This rear half of a handheld fan's housing carries motor, board and cell, survives 1 m falls and lets no 8.5 mm probe reach the 70 mm impeller; 200,000 are needed a year. From the fan's axis and the seam (x across, y up, depth rearward, mm) it meets a front shell of equal outline, a 90 ring on a 26 wide handle down to y −140, with a 1.2 deep lip inset by 1.05, six hooks with barbs 10.2 deep and tips 11.9 deep at 3.2, 30 and 78 degrees each side of the top, and 2 mm screws at (±8, −48) and (±4.6, −136.2). It also holds a wired 24.4 × 12.3 motor from depth 2.8, a board backed at depth 1 with a 2.5 N switch at y −56, an 18.4 × 65 cell from y −132.3 up, keyed ears at (±7.9, 44.7) bringing 600 N, 3 mm LEDs at (±4.2, −45.2), a side Micro-B socket at y −58 and a 1.5 mm wrist cord.

Motor, board, cell and ears are loaded from the open seam side, so this shell becomes a tray: one ABS moulding with a straight pull and 2 mm walls in the handle.

- **Motor:** a pocket with eight crush ribs, each biting 0.1 mm, and four hooks over the can's face. Vents under the hooks form their catches without slides.
- **Guard:** 30 spokes leave 7.3 mm at most. The bottom one is 4.2 mm wide and carries the motor wires in a channel.
- **Front hooks:** their catches are notches open to the back, again without slides. The price is a rim only 0.8 to 0.9 mm thick there.
- **Cell:** three cradle ribs, in a bay 66.5 mm long.
- **Switch:** a rib and a buttress back the board, so that a thumb doesn't bend it.
- **Cord:** a loop at the top, with an eye of 5.8 × 2.1 mm.

The model, in FreeCAD:

```python
"""Rear shell."""

import FreeCAD as App
import Part
from FreeCAD import Vector
from math import cos, radians, sin, sqrt, tan

AXIS_HEIGHT, GUARD_R = 140, 45
BORE_R = 42.3  # the rim is a few tenths thicker behind its face, to hold the hooks
HANDLE_W, FLAT_W, FOOT_R, EDGE_R = 26, 11, 6, 0.7
NECK_ANGLE = 19.5  # where the neck's blend leaves the rim, from straight down
HALF_DEPTH, WALL, RIB_T, DRAFT, PLAY = 14, 2, 1.2, 1, 0.1
LATCH_PLAY = 0.2  # behind a barb, so that it always falls in
LIP_T, LIP_H, LIP_GAP, LIP_GAP_YS = 0.95, 1.2, 30, (46, -54, -146)  # gaps at ears, board and foot
HOOKS = [(3.2, 2.2), (30, 5), (78, 5)]  # pairs of rim hooks between spokes, the first between the ears: degrees from up, width
HOOK_L = 10
HOOK_T = 1
HOOK_BARB = 0.6
HOOK_BACK, HOOK_REACH = BORE_R + HOOK_T, HOOK_L + LATCH_PLAY
SPOKES = 30
SPOKE_W = 1.5
HUB_R = 14.1
APRON_R, APRON_ANGLE = 39, 48
LOOP_Y, LOOP_W, LOOP_H, LOOP_BAR = 45.1, 8.4, 6.6, 1.3
LOOP_DEPTH = 4.5
SPOKE_DEPTH, SPOKE_Z, DOME = 4, 11.7, 8.5  # spokes rise from the rim at the dome's angle
SPOKE_END_R, SPOKE_L = BORE_R + 1.2, 30.4  # both ends are buried
EAR_X, EAR_Y, EAR_LEAN, EAR_ROOT_R = 7.9, 44.7, 3, 3.3
PEG_L = 2.8
PEG_TAPER = 0.2
KEY_W, KEY_L, KEY_T, GLUE_GAP = 4, 13, 1.1, 0.08  # a bar across the peg's end, under a ledge of each shell
BUTTON_Y = -56
MOTOR_R = 12.2
MOTOR_L = 12.3
MOTOR_SEAT, POCKET_MOUTH, POCKET_FLOOR, REAR_FACE = 15.1, 9, 17.5, 19
ANVIL_D = 4  # lets a pin back the shaft while the impeller is pressed on
MOTOR_HOOKS, CRUSH_RIBS, CRUSH_R, MOTOR_GRIP = 4, 8, 0.6, 0.1  # the ribs are drawn before the can crushes them
CHANNEL_W = 1.8
CHANNEL_FLOOR = 0.4
PINCH_W = 1.5
PINCH_RADII = (18, 28, 38)
MOTOR_FACE = MOTOR_SEAT - MOTOR_L
MOTOR_CATCH = MOTOR_FACE - LATCH_PLAY - PLAY
CELL_R, CELL_L, CELL_Y, CRADLE_YS = 9.2, 65, -132.3, (-80, -100, -120)
STOP_RIB_Y, BUTTRESS_X, BUTTRESS_L = CELL_Y + CELL_L + 1.4, 1.9, 10  # the buttress also backs the board at the switch
BOARD_W = 21.4
BOARD_T = 1
PORT_Y, PORT_Z, PORT_W, PORT_H = -2, 1.3, 8.4, 3.4  # opening for the USB Micro-B socket
LED_X = 4.2
LED_Y = -45.2
LED_Z = 0.25
LED_R = 1.5
LED_FLANGE_R = 1.9
LED_FLANGE_T = 1
NECK_SCREWS, FOOT_SCREWS = [(-8, -48), (8, -48)], [(-4.6, -136.2), (4.6, -136.2)]
CLEAR_D = 2.4
HEAD_ROOM_D = 4.2
SCREW_SEAT = 2.4
BOSS_R = 2.1
TUBE_R = 3.2
SCREWS = NECK_SCREWS + FOOT_SCREWS
SLOPE = tan(radians(DRAFT))
ORIGIN, X_AXIS, Y_AXIS, Z_AXIS = Vector(0, 0, 0), Vector(1, 0, 0), Vector(0, 1, 0), Vector(0, 0, 1)
TO_YZ = App.Rotation(Vector(1, 1, 1), 120)  # turns X to Y, Y to Z and Z to X
HOOK_PLACES = [(90 + s * angle, width) for angle, width in HOOKS for s in (-1, 1)]
MOTOR_HOOK_PLACES = [(k + 0.5) * 360 / MOTOR_HOOKS for k in range(MOTOR_HOOKS)]


def polar(r, clockwise):
    return r * sin(radians(clockwise)), r * cos(radians(clockwise))


def dome_z(r):
    """Height of the middle of the spokes at radius r."""
    return SPOKE_Z + (BORE_R - r) * tan(radians(DOME))


def handle_x(z, inset=0):
    """Half width of the handle: each side is an arc, centred just past the seam for draft."""
    past, rise = 0.5, (HANDLE_W - FLAT_W) / 2
    r = (rise**2 + (HALF_DEPTH + past) ** 2) / (2 * rise)
    return HANDLE_W / 2 - r + sqrt((r - inset) ** 2 - (z + past) ** 2)


def section(points):
    """A face in the XY plane, with corners at (x, y) or (x, y, corner radius)."""
    corners = [Vector(p[0], p[1], 0) for p in points]
    joins = []
    for k, corner in enumerate(corners):
        if len(points[k]) == 2:
            joins.append([corner])
            continue
        r = points[k][2]
        back = (corners[k - 1] - corner).normalize()
        ahead = (corners[(k + 1) % len(corners)] - corner).normalize()
        half = back.getAngle(ahead) / 2
        middle = (back + ahead).normalize()
        joins.append([
            corner + back * (r / tan(half)),
            corner + middle * (r / sin(half) - r),
            corner + ahead * (r / tan(half)),
        ])
    edges = []
    for k, join in enumerate(joins):
        edges.append(Part.LineSegment(joins[k - 1][-1], join[0]).toShape())
        if len(join) == 3:
            edges.append(Part.Arc(*join).toShape())
    return Part.Face(Part.Wire(edges))


def rounded_rectangle(width, length, corner):
    """A centred face in the XY plane."""
    return section([(i * width / 2, j * length / 2, corner) for i, j in ((-1, -1), (1, -1), (1, 1), (-1, 1))])


def rectangle(x, y, z, width, length):
    """A level wire, centred on x and y."""
    return Part.makePolygon([
        Vector(x + i * width / 2, y + j * length / 2, z)
        for i, j in ((-1, -1), (1, -1), (1, 1), (-1, 1), (-1, -1))
    ])


def turned(points, angle=360):
    """A profile of (radius, z) or (radius, z, corner radius), revolved about Z and centred on +X."""
    part = section(points).rotated(ORIGIN, X_AXIS, 90).revolve(ORIGIN, Z_AXIS, angle)
    return part.rotated(ORIGIN, Z_AXIS, -angle / 2) if angle < 360 else part


def block(x, y, width, length, z0, z1, draft=0.75):
    """A block of this size at z0, which grows by its draft toward z1."""
    growth = 2 * (z1 - z0) * tan(radians(draft))
    return Part.makeLoft(
        [rectangle(x, y, z0, width, length), rectangle(x, y, z1, width + growth, length + growth)], True, True
    )


def posts(places, radius, z):
    """Drafted round posts from z up into the wall."""
    return [Part.makeCone(radius, radius + HALF_DEPTH * SLOPE, HALF_DEPTH, Vector(x, y, z)) for x, y in places]


def outline(z, inset):
    """Rim, neck and handle, as seen from the front at height z."""
    r, x, s = GUARD_R - inset - z * SLOPE, handle_x(z, inset), sin(radians(NECK_ANGLE))
    blend = (r * s - x) / (1 - s)
    (rim_x, rim_y), neck_y = polar(r, 180 - NECK_ANGLE), -(r + blend) * cos(radians(NECK_ANGLE))
    half = radians(90 - NECK_ANGLE) / 2
    blend_x, blend_y = x + blend * (1 - cos(half)), neck_y + blend * sin(half)
    foot_y = -AXIS_HEIGHT - 2
    rim_right, rim_left = Vector(rim_x, rim_y, 0), Vector(-rim_x, rim_y, 0)
    neck_right, neck_left = Vector(x, neck_y, 0), Vector(-x, neck_y, 0)
    foot_right, foot_left = Vector(x, foot_y, 0), Vector(-x, foot_y, 0)
    curves = [
        Part.Arc(rim_right, Vector(0, r, 0), rim_left),
        Part.Arc(rim_left, Vector(-blend_x, blend_y, 0), neck_left),
        Part.LineSegment(neck_left, foot_left),
        Part.LineSegment(foot_left, foot_right),
        Part.LineSegment(foot_right, neck_right),
        Part.Arc(neck_right, Vector(blend_x, blend_y, 0), rim_right),
    ]
    return Part.Wire([curve.toShape() for curve in curves])


def body(inset=0, start=0):
    """Half the housing as a solid, or the same so much further in."""
    top, foot = HALF_DEPTH - inset, inset - AXIS_HEIGHT
    levels = [start + (top + 0.3 - start) * k / 7 for k in range(8)]
    sections = [outline(z, inset).translated(Vector(0, 0, z)) for z in levels]
    corners = [(foot - 3 * SLOPE, -3), (2 * GUARD_R, -3), (2 * GUARD_R, top), (foot + top * SLOPE, top, FOOT_R - inset)]
    side = section(corners).extrude(Vector(0, 0, 4 * GUARD_R))
    side.Placement = App.Placement(Vector(-2 * GUARD_R, 0, 0), TO_YZ)
    part = Part.makeLoft(sections, True, False).common(side)
    if not inset:  # round the back's outline and the sides of the foot
        edges = [
            e
            for e in part.Edges
            if e.BoundBox.YLength + e.BoundBox.ZLength > 1  # not those along X
            and (e.CenterOfMass.z > top - 0.01 or e.CenterOfMass.y < foot + FOOT_R)
        ]
        part = part.makeFillet(EDGE_R, edges)
    return part


def hollows(ribs):
    """The room in a shell's handle, round its posts and ribs, and the bore of its rim."""
    handle = body(WALL, -2).cut(Part.makeCone(GUARD_R - 0.3, GUARD_R, HALF_DEPTH)).cut(ribs)
    waist, top = SPOKE_Z - 0.3, HALF_DEPTH + 0.05
    r = BORE_R - waist * SLOPE
    return [handle, turned([(0, -2), (BORE_R + 2 * SLOPE, -2), (r, waist), (r, waist + 0.7),
                            (r + 0.5, top, EDGE_R), (r + 1.5, top), (r + 1.5, top + 1), (0, top + 1)])]


def lip(height, play=0):
    """The step that locates the shells on each other."""
    sections = [
        outline(0, WALL - LIP_T - play + abs(z) * 2 * SLOPE).translated(Vector(0, 0, z)) for z in (0, height)
    ]
    gap = LIP_GAP - 4 * play
    gaps = [Part.makeBox(gap, gap, HALF_DEPTH, Vector(-gap / 2, y - gap / 2, -HALF_DEPTH / 2)) for y in LIP_GAP_YS]
    return Part.makeLoft(sections, True, False).cut(gaps)


def spoke_plane(clockwise, offset=0):
    """The section plane at a spoke's outer end; its y points out of the guard."""
    return (
        App.Placement(ORIGIN, App.Rotation(Z_AXIS, -clockwise))
        * App.Placement(Vector(0, SPOKE_END_R, dome_z(SPOKE_END_R)), App.Rotation(X_AXIS, 90 - DOME))
        * App.Placement(Vector(0, 0, offset), App.Rotation())
    )


def spokes(bottom_width):
    """A guard's spokes: oval, but for the wide one at the bottom."""
    ellipse = Part.Ellipse(Vector(0, SPOKE_DEPTH / 2, 0), Vector(SPOKE_W / 2, 0, 0), ORIGIN)
    oval = Part.Face(Part.Wire(ellipse.toShape())).extrude(Vector(0, 0, SPOKE_L))
    oval.Placement = spoke_plane(0)
    wide = rounded_rectangle(bottom_width, SPOKE_DEPTH, 0.4).extrude(Vector(0, 0, SPOKE_L))
    wide.Placement = spoke_plane(180)
    rays = [wide]
    for k in range(SPOKES):
        if k != SPOKES // 2:
            rays.append(oval.rotated(ORIGIN, Z_AXIS, k * 360 / SPOKES))
    return rays


def peg(play=0):
    """An ear's tapered root and its key, or their seat, which runs on through the rim."""
    r, end = EAR_ROOT_R + play, -PEG_L - (WALL if play else 0)
    width, height, reach = KEY_W + 2 * play, 2 * PEG_L, KEY_L / 2 + 2 * play
    taper = 2 * reach * tan(radians(0.6))
    middle = KEY_T - PEG_L + play - height / 2
    key = Part.makeLoft(
        [
            rectangle(0, middle, -reach, width - taper, height - taper),
            rectangle(0, middle, 0, width, height),
            rectangle(0, middle, reach, width - taper, height - taper),
        ],
        True,
        True,
    ).rotated(ORIGIN, X_AXIS, 90)
    above = Part.makeBox(2 * KEY_L, 2 * KEY_L, 2 * PEG_L, Vector(-KEY_L, -KEY_L, end))
    return key.common(above).fuse(turned([(0, 0.3), (r, 0), (r + end * PEG_TAPER, end), (0, end)]))


def seam_openings():
    """Holes for the ears' pegs, the LEDs and the USB socket, which both shells share."""
    r, flange, step = LED_R + PLAY, LED_FLANGE_R + PLAY, LED_FLANGE_T + PLAY
    seat = peg(GLUE_GAP).rotated(ORIGIN, X_AXIS, -90)
    lamp = turned([(0, 4), (r, 4), (r, step), (flange, step), (flange, -0.3), (0, -0.3)]).rotated(ORIGIN, X_AXIS, -90)
    port = rounded_rectangle(PORT_W, PORT_H, 0.4).extrude(Vector(0, 0, 2 * WALL))
    port.Placement = App.Placement(Vector(BOARD_W / 2 - 0.5, BUTTON_Y + PORT_Y, PORT_Z), TO_YZ)
    holes = [port]
    for s in (-1, 1):
        holes.append(seat.rotated(ORIGIN, Z_AXIS, -s * EAR_LEAN).translated(Vector(s * EAR_X, EAR_Y, 0)))
        holes.append(lamp.translated(Vector(s * LED_X, LED_Y, LED_Z)))
    return holes


def arc_strip(points, width, z0, z1, draft):
    """A hook, or its recess: a revolved profile between two drafted sides."""
    return turned(points, 30).common(block(points[0][0], 0, 6, width, z0, z1, draft))


def hook_notch(width):
    """A notch inside the rear rim, open to the back; its floor is a hook's catch."""
    r, top = HOOK_BACK + HOOK_BARB + 0.02, HALF_DEPTH + 1
    return arc_strip([(BORE_R - 1, HOOK_L), (r, HOOK_L), (r + 0.05, top), (BORE_R - 1.5, top)], width + 0.3, HOOK_L, top, 3)


def motor_vent():
    """A vent that runs up under a motor hook and forms its catch."""
    return block(MOTOR_R - 0.75, 0, 1.6, 4.4, MOTOR_CATCH, REAR_FACE + 1, 2.5)


def motor_pocket():
    """The rear hub: a ledge, crush ribs that grip the can, hooks over its face, and a hole behind its shaft."""
    bore = MOTOR_R + PLAY
    rib = turned([(0, MOTOR_SEAT - 5), (CRUSH_R / 3, MOTOR_SEAT - 5), (CRUSH_R, MOTOR_SEAT - 3), (CRUSH_R, MOTOR_SEAT), (0, MOTOR_SEAT)])
    rib = rib.translated(Vector(MOTOR_R - MOTOR_GRIP + CRUSH_R, 0, 0))
    sections = [
        rectangle(MOTOR_R + (inner + outer) / 2, 0, z, outer - inner, width)
        for z, inner, outer, width in ((POCKET_MOUTH + 1, -0.4, 1.55, 4.2), (MOTOR_CATCH, -0.55, 1.4, 3.9), (MOTOR_CATCH - 1.15, 0.2, 1.35, 3.8))
    ]
    hook = Part.makeLoft(sections, True, True)
    pocket = turned([(ANVIL_D / 2, REAR_FACE), (HUB_R, REAR_FACE, 0.5), (HUB_R, dome_z(HUB_R) - 0.2), (HUB_R - 0.17, POCKET_MOUTH), (bore + PLAY, POCKET_MOUTH),
                     (bore, MOTOR_SEAT), (MOTOR_R - 1, MOTOR_SEAT), (MOTOR_R - 1.1, POCKET_FLOOR, 0.5), (ANVIL_D / 2, POCKET_FLOOR)])
    pocket = pocket.multiFuse([rib.rotated(ORIGIN, Z_AXIS, (k + 0.5) * 360 / CRUSH_RIBS) for k in range(CRUSH_RIBS)])
    for angle in MOTOR_HOOK_PLACES:
        pocket = pocket.fuse(hook.rotated(ORIGIN, Z_AXIS, angle)).cut(motor_vent().rotated(ORIGIN, Z_AXIS, angle))
    return pocket


def wire_channel():
    """From inside the hub, along the wide spoke and through the rim; pairs of ribs pinch the wires."""
    floor_x, mouth_x = CHANNEL_W / 2, CHANNEL_W / 2 + HALF_DEPTH * SLOPE
    mouth_y = CHANNEL_FLOOR - HALF_DEPTH
    channel = section(
        [(-mouth_x, mouth_y), (mouth_x, mouth_y), (floor_x, CHANNEL_FLOOR), (-floor_x, CHANNEL_FLOOR)]
    ).extrude(Vector(0, 0, SPOKE_L + 7))
    channel.Placement = spoke_plane(180, -4)
    for r in PINCH_RADII:
        for s in (-1, 1):
            foot = Vector(s * (PINCH_W / 2 + CRUSH_R), -r, dome_z(r) + 1 - SPOKE_DEPTH)
            channel = channel.cut(Part.makeCone(CRUSH_R - SPOKE_DEPTH * SLOPE, CRUSH_R, SPOKE_DEPTH, foot))
    return channel


end, bay = HOOK_REACH, CELL_R + 2 * PLAY
recess = [(BORE_R - 1, 0), (HOOK_BACK + 1.5 * PLAY, 0), (HOOK_BACK + 0.02, end), (BORE_R - 1, end)]

# cell cradle, cell stop with its buttress, screw tubes and their ties to the rim
cell = Part.makeCylinder(bay, 2 * AXIS_HEIGHT, Vector(0, -AXIS_HEIGHT, CELL_R - bay), Y_AXIS)
ribs = [
    block(0, STOP_RIB_Y, HANDLE_W, RIB_T, BOARD_T, HALF_DEPTH),
    block(BUTTRESS_X, STOP_RIB_Y + BUTTRESS_L / 2, RIB_T, BUTTRESS_L, BOARD_T, HALF_DEPTH),
]
for y in CRADLE_YS:
    ribs.append(block(0, y, HANDLE_W, RIB_T, 3, HALF_DEPTH).cut(cell))
ribs += posts(NECK_SCREWS, BOSS_R, BOARD_T)
ribs += posts(NECK_SCREWS, TUBE_R, BOARD_T + 0.3)
ribs += posts(FOOT_SCREWS, TUBE_R, 0)
for x, y in NECK_SCREWS:
    ribs.append(block(0.9 * x, y + TUBE_R, TUBE_R, TUBE_R, BOARD_T + 0.3, HALF_DEPTH))
ribs = ribs[0].multiFuse(ribs[1:])

ovals = []
for inset, lean in ((0, SLOPE), (LOOP_BAR, -SLOPE)):
    x_radius, y_radius = LOOP_W / 2 - inset, LOOP_H / 2 - inset
    wires = [
        Part.Wire(Part.Ellipse(Vector(0, LOOP_Y, z), x_radius - z * lean, y_radius - z * lean).toShape())
        for z in (0, LOOP_DEPTH)
    ]
    ovals.append(Part.makeLoft(wires, True, False))
loop = ovals[0].cut(ovals[1])
loop = loop.makeFillet(0.5, [e for e in loop.Edges if e.CenterOfMass.z > LOOP_DEPTH - 0.01])

apron = turned([(r, dome_z(r) + s * WALL / 2) for r, s in ((APRON_R, -1), (SPOKE_END_R, -1), (SPOKE_END_R, 1), (APRON_R, 1))], APRON_ANGLE)

shell = body().fuse(loop).cut(hollows(ribs)).cut(lip(LIP_H + 2 * PLAY, PLAY))
shell = shell.multiFuse([motor_pocket()] + spokes(CHANNEL_W + 2 * RIB_T))
shell = shell.fuse(apron.rotated(ORIGIN, Z_AXIS, -90))
for angle, width in HOOK_PLACES:
    shell = shell.cut(arc_strip(recess, width + 0.5, 0, end, -DRAFT).rotated(ORIGIN, Z_AXIS, angle))
    shell = shell.cut(hook_notch(width).rotated(ORIGIN, Z_AXIS, angle))
shell = (
    shell.cut(wire_channel())
    .cut([hole.rotated(ORIGIN, Y_AXIS, 180) for hole in seam_openings()])
    .cut([Part.makeCylinder(CLEAR_D / 2, SCREW_SEAT, Vector(x, y, 0)) for x, y in SCREWS])
    .cut(posts(SCREWS, HEAD_ROOM_D / 2, SCREW_SEAT))
)

result = shell.removeSplitter()
Part.show(result)
```
